This is the bottom of a transformer tank that stands outdoors; it holds oil at up to 0.72 bar and carries about 7 t of core and coils, and 120 are needed a year. Measured from its centre, the 8 mm tank walls stand on it with their outer faces at x = ±1155 and y = ±450 mm, and ribs 20 mm thick, whose feet reach 20 mm out from the walls, stand at x = −612, −58 and 495 on both long sides and at y = −51 on the +x end. The core's soles rest at x = 0 and ±700, located by four 30 mm pegs at x = ±700, y = −280 and 330, and the skids' upright webs run across underneath at x = ±680 and ±795.

Oil pressure sets the thickness. Taken as a strip with free ends across the 884 mm between the side walls, 15 mm plate sees 0.75 × 0.072 × 884² / 15² = 188 MPa; 10 mm would see 422 MPa. The ribs' feet add to that, to an estimated 290 MPa that is still to be tested. S235 would yield there, so the plate is S355.

It measures 2350 × 940 mm, which leaves a lip of 20 mm outside the walls all round. The lip gives the outside weld a place to lie, and the ribs' feet are welded across its full width.

The floor is one flat piece, laser-cut without tooling, which suits 120 a year. It has no holes: pegs, walls and skids are all welded on, so nothing pierces the bottom of the oil. The corners have a 5 mm radius, and the edges are broken by 0.5 mm because they lie open.

The model, in CadQuery:

```python
"""Floor."""

import cadquery as cq

TANK_L = 2310
TANK_W = 900
FLOOR_T = 15
FLOOR_LIP = 20
EDGE_BREAK = 0.5  # at 45 degrees on the free edges of plates and flanges, for hands, cables and paint

result = (
    cq.Workplane("XY")
    .box(TANK_L + 2 * FLOOR_LIP, TANK_W + 2 * FLOOR_LIP, FLOOR_T, centered=(True, True, False))
    .edges("|Z")
    .fillet(5)
    .faces("|Z")
    .edges()
    .chamfer(EDGE_BREAK)
)
```
